Four flat copper rings lie on top of each other behind the windings of a 400 V servo motor. Something must keep each from touching the next: three pieces a motor, 15,000 a year.

- The copper bands run from 31.5 to 35 mm radius and are 0.8 mm thick.
- Pins 0.8 mm square stand round them on a radius of 40.5 mm, in twelve pairs. The pairs are centred at 15° and every 30° from there, each pin 6° from its pair's centre.
- The pins are 4.5 mm high, and all four copper rings and three insulators must fit below their tips.
- The piece must stay centred while the stack is put together and soldered.
- Between phases there can be 565 V, plus spikes from the drive.
- Class F, 155 °C for good; potted in epoxy afterwards.

Four copper rings take 3.2 mm of the 4.5 mm, which leaves 0.43 mm for each insulator. Aramid paper of 0.25 mm fits, stands more than 155 °C and soaks up the resin. At 565 V it sees 565 / 0.25 = 2.3 kV/mm, which is little for this paper. Polyester film would be as thin but ages at this heat.

The ring runs from 30 to 36.5 mm radius, 1.5 mm past the copper on both sides, so that a band that lies slightly off centre is still covered.

Three tabs, 120° apart, reach out to 41.5 mm between the two pins of a pair. They are 6.8 mm wide and have about 0.4 mm to each pin, which centres the ring and keeps it from turning. The flat outline is cut on a steel-rule die.

The part in CadQuery (millimetres):

```python
"""Insulating ring."""

import cadquery as cq

FIRST_TOOTH = 15
FILM = 0.25
COIL_PIN_AT = 40.5
INSULATOR_IN, INSULATOR_OUT, INSULATOR_TAB = 30, 36.5, 6.8  # three tabs lie between coil pins


tabs = (
    cq.Workplane("XY")
    .polarArray(INSULATOR_OUT, FIRST_TOOTH, 360, 3)
    .rect(2 * (COIL_PIN_AT + 1 - INSULATOR_OUT), INSULATOR_TAB)
    .extrude(FILM)
    .edges("|Z")
    .fillet(1)
)

ring = (
    cq.Workplane("XY")
    .circle(INSULATOR_OUT)
    .circle(INSULATOR_IN)
    .extrude(FILM)
    .union(tabs)
)

result = ring
```
